- Stiffens the 25 mm top plate of a welding table along its centreline. The plate may sink at most 0.2 mm under 20 kN spread over 1,500 x 1,000 mm.
- Datum: the plate's underside, at the table's centre.
- Ends meet two walls 1,456 mm apart, each with a weld bead in its corner with the plate.
- Two cross ribs, 15.88 mm thick and 150 mm deep, pass through at 250 mm either side of centre. Each has a slot 17.08 mm wide, open toward the plate and 75.6 mm deep.
- Rows of bores run 50 mm either side of the centreline, with seats 34 mm across; tools need room around them.
- The surrounding walls end 175 mm below the plate, and nothing may hang lower.
- One per table, 300 a year.

Without support, the plate spans the table's full width and sinks too far. A rib on the centreline halves that span.

I make it 150 mm deep, like the cross ribs, from 15.88 mm S355. Its own second moment is 4.5 x 10⁶ mm⁴, about seven times that of a 500 mm wide strip of the plate. It leaves 25 mm on each side to the bore seats, enough for welding between the rows.

The cross ribs are open toward the plate, so this rib's slots open downward: 75.6 mm deep and 17.08 mm wide. That gives 1.2 mm of play for cut edges and scale. The slots are centred at 250.6 mm, so the cross ribs locate against their inner flanks at exactly 250 mm.

The two corners at the plate are clipped 15 mm to clear the weld beads. Laser cutting gives the whole outline, and no edge needs machining.

The model, in CadQuery:

```python
"""Long rib. The cross ribs are set against the inner flanks of its slots."""

import cadquery as cq

LENGTH = 1500
APRON_T = 22
INNER_L = LENGTH - 2 * APRON_T
RIB_T, RIB_H, RIB_SPACING = 15.88, 150, 500  # 5/8 in plate, midway between bores
RIB_PLAY, RIB_CLIP = 1.2, 15  # play of the halving slots, and corners clipped round the weld beads
span = INNER_L
halvings = [(side * (RIB_SPACING + RIB_PLAY) / 2, -RIB_H) for side in (-1, 1)]

slots = (
    cq.Workplane("XY")
    .pushPoints(halvings)
    .rect(RIB_T + RIB_PLAY, RIB_H + RIB_PLAY)
    .extrude(RIB_T, both=True)
)

plate = (
    cq.Workplane("XY", origin=(0, -RIB_H, 0))
    .box(span, RIB_H, RIB_T, centered=(True, False, True))
    .edges("|Z")
    .edges(">Y")
    .chamfer(RIB_CLIP)
    .cut(slots)
)

result = plate
```
